We need the fixed foot of a 150 kg robot arm, 1,000 a year. Datum: floor plates' top on the turning axis, x forward.

- Floor plates: M20 threads in four pairs, 220 apart, 365 from the axis.
- Slewing reducer: output 330 across, face at z 436, twelve M16 threads on 280. Its turning case ends at z 442. Its oil leaves at x −140 and must be drainable from behind.
- Loose stop ring: bore 360.6, underside at z 330.
- Two stop buffers, M8 studs: x −96.5, y ±209.3, z 357, facing 13.5° outward from +x, 60 kN each.
- Drum, 706 inside, standing at z 100; M6 screws at z 110 on both axes.
- Cable tray at z 120, four M6 on 650, first at 8°.
- Gauge post, shank 30 × 40, from z 100 down, radius 382 at 154°.
- Connector box at z 100: two M8, x −392, y ±50.

Hard stops tilt it with 17 kN m and twist it with 13.6. Expect wet clay.

This foot has to be stiff, and its weight does no harm, so it is ductile iron, sand-cast over cores and milled above and below.

The pedestal is a hollow cone, about 435 mm across at the floor with a 16 mm wall. Its thinnest ring, 360 mm across with a 14 mm wall, sees only 13 MPa from 17 kN m. The top is 36 mm thick, 32 mm under the screw heads, and the reducer's twelve screws come up through it from inside.

Four feet on a ring take the floor bolts. The worst bolt sees 17 kN m × 381 / 581,300 mm² = 11.1 kN. Only feet and ring are faced; the middle is relieved by 3 mm.

Each buffer pushes 60 kN at 357 mm height, so its lug runs down to the floor as a rib. The stop ring gets a machined journal of 360 mm with a ledge at 330. A drilled way brings the oil to a plug thread on the rear face. Steps at 100 and 120 mm carry drum and tray.

The model, in CadQuery:

```python
"""Base."""

import math
import cadquery as cq


def polar(r, angle):
    return r * math.cos(math.radians(angle)), r * math.sin(math.radians(angle))


def ring(d, count, start=0):
    return [polar(d / 2, start + 360 * k / count) for k in range(count)]


def rounded(points, r):
    return cq.Sketch().polygon([*points, points[0]]).vertices().fillet(r)


def oblong(u0, u1, v0, v1, r):
    return rounded([(u0, v0), (u1, v0), (u1, v1), (u0, v1)], r)


A1_TRAVEL = 185
STOCK = 4
DRAFT = 1.5
PITCH = {6: 1, 8: 1.25, 18: 1.5}
CENTRE = [(0, 0)]

REDUCER_OUTPUT, OUT_CIRCLE, OUT_SCREWS = 330, 280, 12
OUTPUT_HOLES = ring(OUT_CIRCLE, OUT_SCREWS, 180 / OUT_SCREWS)
RV_FACE = 56
OIL_WAY = 11
A1_DRAIN = (-140, 0)

OVERRUN = 1.5
BUFFER_STUD = 9
A1_BUFFER_L = 90
A1_BUFFER_R = 226

QUARTERS = (0, 90, 180, 270)
FOOT_BOLTS, BOLT_SEAT, FOOT_TOP, TRAY_SEAT = [(365, -110), (365, 110)], 40, 100, 120
FOOT = [(410, 128), (372, 166), (290, 166), (290, -166), (372, -166), (410, -128)]
ALL_FOOT_BOLTS = [p for x, y in FOOT_BOLTS for p in ((x, y), (-x, y), (y, x), (y, -x))]
BASE_RELIEF_D, BASE_RELIEF = 572, 3  # only the feet and their ring are faced
A1_MOUNT = 492
PEDESTAL_TOP, PEDESTAL_SEAT = A1_MOUNT - RV_FACE, 404
DRUM_D = 710
DRUM_T = 2
DRUM_SCREW_Z = 110
TRAY_SCREWS = ring(650, 4, 8)
INLET_FEET = [(-392, -50), (-392, 50)]
A1_GAUGE_R = 382
A1_GAUGE_AT = 154
A1_GAUGE = polar(A1_GAUGE_R, A1_GAUGE_AT)
DOG_SLANT, DRAG_SLANT = 53, 22
DRAG_TRAVEL = A1_TRAVEL + OVERRUN + DOG_SLANT + DRAG_SLANT - 180
LUG_AT, LUG_TOP, LUG = DRAG_TRAVEL + DRAG_SLANT, 383, [(160, 35), (260, 35), (256, 62), (232, 108), (130, 108)]
LUG_REACH, LUG_BUFFER_Z = A1_BUFFER_L / 2, 357
JOURNAL_D = 360
DRAG_Z = 330
DRAIN_FACE, DRAIN_Z, DRAIN_SILL = -174, 421, 405


def slab(sketch, start, end, draft=0, edge=0):
    """Extrudes an outline along z; it narrows by the draft towards its end, whose edges are rounded."""
    body = cq.Workplane("XY").placeSketch(sketch).extrude(abs(end - start), taper=draft)
    if edge:
        body = body.faces(">Z").edges().fillet(edge)
    if end < start:
        body = body.mirror("XY")
    return body.translate((0, 0, start))


def spun(outline):
    """Revolves a closed outline of (diameter, height) about z."""
    return cq.Workplane("XZ").polyline([(-d / 2, z) for d, z in outline]).close().revolve(360, (0, 0), (0, 1))


def rods(d, start, end, at=CENTRE, plane="XY"):
    """Extrudes a circle at each place."""
    return cq.Workplane(plane).workplane(offset=start).pushPoints(at).circle(d / 2).extrude(end - start)


def tube(d, keep, top, floor):
    """The room round a spigot left standing."""
    return cq.Workplane("XY", origin=(0, 0, floor)).circle(d / 2).circle(keep / 2).extrude(top - floor)


def seat(d, top, floor, lead=1):
    """A bore with a chamfered mouth."""
    return spun([(0, top), (d + 2 * lead, top), (d, top - lead), (d, floor), (0, floor)])


def tapped(d, top, floor, at, plane="XY"):
    """A blind thread, with the end of its drilled hole."""
    way = math.copysign(1, floor - top)
    return rods(d, top, floor, at, plane).union(rods(d - PITCH[d], floor, floor + way * 2 * PITCH[d], at, plane))


def turned(body, angle):
    return body.rotate((0, 0, 0), (0, 0, 1), angle)


top = PEDESTAL_TOP + 5 + STOCK

foot_outline = (
    cq.Sketch().polygon([*FOOT, FOOT[0]])
    .vertices(">Y or <Y").fillet(14)
    .reset().vertices(">X").fillet(24)
)
foot = slab(foot_outline, -STOCK, FOOT_TOP + 2, draft=3, edge=8)
foot = foot.union(slab(oblong(298, 358, -66, 66, 10), FOOT_TOP, TRAY_SEAT + STOCK, draft=DRAFT))
for x, y in FOOT_BOLTS:  # scallops round the bolts
    foot = foot.cut(slab(oblong(x - 32, x + 90, y - 34, y + 34, 31), FOOT_TOP + 2, BOLT_SEAT + 3, draft=4, edge=4))
for y in (-90, 90):  # spokes
    foot = foot.union(slab(oblong(180, 305, y - 11, y + 11, 4), -STOCK, FOOT_TOP - 8, draft=DRAFT))

base = spun([(812, -STOCK), (808, 26), (724, 26), (720, -STOCK)]).faces(">Z").edges().fillet(6)
base = base.union(spun([  # pedestal
    (0, -STOCK), (436, -STOCK), (404, 280), (386, DRAG_Z + STOCK), (JOURNAL_D + 12, DRAG_Z + STOCK),
    (JOURNAL_D + 7, top), (322, top), (320, top - 5), (0, top - 5)]))

# the lugs of the A1 stop run down to the floor as ribs
lug = turned(slab(rounded(LUG, 10), -STOCK, LUG_TOP, draft=1.1), LUG_AT)
base = base.union(lug).union(lug.mirror("XZ"))

gauge_h = FOOT_TOP + 2 + STOCK
gauge_boss = cq.Solid.makeCone(28, 28 - gauge_h * math.tan(math.radians(DRAFT)), gauge_h, cq.Vector(*A1_GAUGE, -STOCK))
base = base.union(cq.Workplane(obj=gauge_boss))
for angle in QUARTERS:
    base = base.union(turned(foot, angle))

# The hollows of the pedestal and of the feet
core = (
    spun([
        (0, -44), (BASE_RELIEF_D - 6, -44), (BASE_RELIEF_D, -STOCK), (BASE_RELIEF_D - 8, BASE_RELIEF), (403, BASE_RELIEF), (364, 270),
        (330, DRAG_Z + STOCK), (324, PEDESTAL_SEAT - STOCK), (204, PEDESTAL_SEAT - STOCK), (200, 470), (0, 470)])
    .edges("%CIRCLE").filter(lambda e: abs(e.radius() - 324 / 2) < 0.01).fillet(6)
)
base = base.cut(core)
pocket = slab(oblong(312, 388, -58, 58, 16), -STOCK, 84, draft=3, edge=6)
for angle in QUARTERS:
    base = base.cut(turned(pocket, angle))

# underside and reducer seat
base = (
    base
    .cut(rods(860, -STOCK, 0))
    .cut(rods(28, PEDESTAL_SEAT - STOCK, PEDESTAL_SEAT, OUTPUT_HOLES))
    .cut(rods(400, top, PEDESTAL_TOP + 5))
    .cut(seat(REDUCER_OUTPUT, PEDESTAL_TOP + 5, PEDESTAL_TOP))
    .cut(rods(17.5, PEDESTAL_TOP, PEDESTAL_SEAT, OUTPUT_HOLES))
    .cut(tube(JOURNAL_D + 44, JOURNAL_D, PEDESTAL_TOP + 5, DRAG_Z))
)

# the faces of the lugs, each with the thread of its buffer
room = turned(slab(oblong(JOURNAL_D / 2 + 10, A1_BUFFER_R + 46, LUG_REACH - 24, LUG_REACH, 11), LUG_TOP, LUG_BUFFER_Z - 34), LUG_AT)
tap = turned(tapped(8, -LUG_REACH, -(LUG_REACH + BUFFER_STUD + 2), [(A1_BUFFER_R, LUG_BUFFER_Z)], "XZ"), LUG_AT)
for cutter in (room, tap):
    base = base.cut(cutter).cut(cutter.mirror("XZ"))

# oil drain
base = (
    base
    .cut(slab(oblong(DRAIN_FACE - 24, DRAIN_FACE, -58, 58, 11), PEDESTAL_TOP + 5, DRAIN_SILL))
    .cut(tapped(18, DRAIN_FACE, DRAIN_FACE + 15, [(0, DRAIN_Z)], "YZ"))
    .cut(rods(OIL_WAY, DRAIN_FACE, A1_DRAIN[0] + 6, [(0, DRAIN_Z)], "YZ"))
    .cut(rods(OIL_WAY - 2, PEDESTAL_TOP, DRAIN_Z, [A1_DRAIN]))
)

# feet
base = (
    base
    .cut(tube(730, 580, TRAY_SEAT + STOCK, TRAY_SEAT))
    .cut(tube(870, DRUM_D - 2 * DRUM_T - 0.4, TRAY_SEAT, FOOT_TOP))
    .cut(seat(30, FOOT_TOP, FOOT_TOP - 42).translate((*A1_GAUGE, 0)))
    .cut(rods(42, BOLT_SEAT + STOCK, BOLT_SEAT, ALL_FOOT_BOLTS))
    .cut(rods(22, BOLT_SEAT, 0, ALL_FOOT_BOLTS))
    .cut(rods(20, 0, 26, ring(766, 2, 120)))  # for locating pins
    .cut(tapped(6, TRAY_SEAT, TRAY_SEAT - 12, TRAY_SCREWS))
    .cut(tapped(8, FOOT_TOP, FOOT_TOP - 14, INLET_FEET))
)
drum_screw = tapped(6, DRUM_D / 2 - DRUM_T, DRUM_D / 2 - 14, [(0, DRUM_SCREW_Z)], "YZ")
for angle in QUARTERS:
    base = base.cut(turned(drum_screw, angle))

result = base
```
